- Clamps a welding torch to a robot's bracket and carries a seam sensor behind it; the torch must return to the same place after a change.
- Datum: torch axis, and the top of the torch's shoulder as height 0. Front is toward the bracket.
- Torch: 38 mm shank, 1.2 kg. Its shoulder has a 4.02 mm pin hole 25 mm in front. At height 38, 115 degrees from the front toward minus, is a pocket 1.5 deep for an M8 set screw.
- Bracket: flat face 37 mm in front, 32 wide, from height 24 up. Two M6 screws on the centre line at 33 and 50; two 4 mm pins at −10/55 and 10/29 (across/height).
- Sensor: about 1.5 kg, insulated, its plate 25 mm behind the axis. Two M5 screws in 7 mm sleeves at −32, heights 8 and 20; two 4 mm pins at −21, heights 5 and 23.
- Spatter and arc heat.
- 300 a year.

Torch, bracket and sensor must keep their places to each other, so one block of 6061-T6 carries all three interfaces. Milling holds the bore, faces and pin holes without the tooling of a casting.

The block is 60 mm high, which gives the shank a long seat. The lower 28 mm is 78 wide. One ear takes the sensor's sleeved screws and the other an M6 clamp screw 32 mm from the torch axis. Above that the body narrows to 52 mm to save weight.

A 2 mm slit runs from the 38 mm bore out through the clamp side only, so the bracket face and the sensor's ear stay on solid metal. It is cut last, when the bore is finished.

The clamp centres the torch, and a diamond pin under the block, 25 mm in front, sets its angle. The pin's lands stand square to the radius, so it doesn't work against the clamp. An M8 set screw enters the shank's pocket, so the torch can't drop out if the clamp is loosened.

The model, in CadQuery:

```python
"""Torch holder. The origin lies off the part: the torch axis is at x = -133, y = 0, the top of the torch's shoulder at z = -252, and the front is toward +x."""

import math
import cadquery as cq


def polar(radius, angle, u=0, v=0):
    return u + radius * math.cos(math.radians(angle)), v + radius * math.sin(math.radians(angle))


def grid(us, vs):
    return [(u, v) for u in us for v in vs]


def pad(outline, start, end):
    """A straight extrusion between two heights, of an outline of corners (x, y, radius)."""
    body = cq.Workplane("XY", origin=(0, 0, start)).polyline([c[:2] for c in outline]).close().extrude(end - start)
    for x, y, radius in (c for c in outline if len(c) > 2):
        body = body.edges(cq.selectors.NearestToPointSelector((x, y, (start + end) / 2))).fillet(radius)
    return body


def drill(d, depth, thread_d=0, thread=0):
    """A blind hole along +z with a conical end; threads stand at their major diameter."""
    r = d / 2
    mouth = [(0, 0), (thread_d / 2, 0), (thread_d / 2, thread), (r, thread)] if thread else [(0, 0), (r, 0)]
    profile = mouth + [(r, depth), (0, depth + 0.6 * r)]
    return cq.Workplane("XZ").polyline(profile).close().revolve(360, (0, 0), (0, 1)).val()


def drilled(body, tool, spots, way):
    for at in spots:
        body = body.cut(cq.Workplane(obj=tool.moved(cq.Plane(origin=at, normal=way).location)))
    return body


SMALL_DOWEL, DOWEL_LENGTH = 4, 12  # each dowel stands half in either piece
LEG_X = -96
LEG_HALF = 16
TORCH_X = -133
TORCH_D = 38
HOLDER_Z = (-252, -224, -192)
HOLDER_BACK = -158
HOLDER_HALF = 39
CLAMP_FACE = TORCH_X + 12
SLEEVE_D = 7
LEG_SCREWS = grid((0,), (-202, -219))
CLAMP_SCREW = (32, -238)
LOCK_ANGLE = 245
LOCK_Z = -214
LEG_DOWELS, SENSOR_DOWELS, TORCH_DOWEL = [(-10, -197), (10, -223)], grid((-21,), (-229, -247)), (TORCH_X + 25, 0)
SLEEVE_LENGTH = CLAMP_FACE - HOLDER_BACK
SENSOR_SCREWS = grid((-32,), (-232, -244))
HOLDER_NOSE = [(-111, -26, 8), (-102, -LEG_HALF - 1, 6), (LEG_X, 1 - LEG_HALF), (LEG_X, LEG_HALF - 1), (-102, LEG_HALF + 1, 6), (-111, 26, 8)]
HOLDER_COLLAR = [(HOLDER_BACK, -26, 22), *HOLDER_NOSE, (HOLDER_BACK, 26, 22)]
HOLDER_CLAMP = [
    (HOLDER_BACK, -HOLDER_HALF, 2), (CLAMP_FACE, -HOLDER_HALF, 2), (CLAMP_FACE, -26),
    *HOLDER_NOSE,
    (CLAMP_FACE, 26), (CLAMP_FACE, HOLDER_HALF, 2), (HOLDER_BACK, HOLDER_HALF, 2),
]
HOLDER_SLIT = 2


def make_torch_holder():
    height = HOLDER_Z[2] - HOLDER_Z[0]
    holder = pad(HOLDER_CLAMP, *HOLDER_Z[:2]).union(pad(HOLDER_COLLAR, *HOLDER_Z[1:]))
    holder = holder.cut(cq.Workplane("XY", origin=(TORCH_X, 0, HOLDER_Z[0])).circle(TORCH_D / 2).extrude(height))
    holder = holder.cut(
        cq.Workplane("XY", origin=(TORCH_X, 0, HOLDER_Z[0])).box(HOLDER_SLIT, 45, height, centered=(True, False, False))
    )

    # Clamp screw: clearance in front of the slit, M6 thread behind it
    holder = holder.cut(cq.Workplane("YZ", origin=(CLAMP_FACE, 0, 0)).pushPoints([CLAMP_SCREW]).circle(6.6 / 2).extrude(-11))
    holder = holder.cut(cq.Workplane("YZ", origin=(HOLDER_BACK, 0, 0)).pushPoints([CLAMP_SCREW]).circle(6 / 2).extrude(24))

    # Sensor sleeves
    holder = holder.cut(
        cq.Workplane("YZ", origin=(CLAMP_FACE, 0, 0)).pushPoints(SENSOR_SCREWS).circle(SLEEVE_D / 2).extrude(-SLEEVE_LENGTH)
    )

    # M8 lock screw, square to the torch
    lock = cq.Plane(origin=(*polar(28, LOCK_ANGLE, TORCH_X, 0), LOCK_Z), normal=(*polar(-1, LOCK_ANGLE), 0))
    holder = holder.cut(cq.Workplane(lock).circle(8 / 2).extrude(10))

    # M6 leg screws and the dowels
    holder = drilled(holder, drill(5, 13, thread_d=6, thread=10), [(LEG_X, y, z) for y, z in LEG_SCREWS], (-1, 0, 0))
    dowel = drill(SMALL_DOWEL, DOWEL_LENGTH / 2 + 1)
    holder = drilled(holder, dowel, [(LEG_X, y, z) for y, z in LEG_DOWELS], (-1, 0, 0))
    holder = drilled(holder, dowel, [(HOLDER_BACK, y, z) for y, z in SENSOR_DOWELS], (1, 0, 0))
    return drilled(holder, dowel, [(*TORCH_DOWEL, HOLDER_Z[0])], (0, 0, 1))


result = make_torch_holder()
```
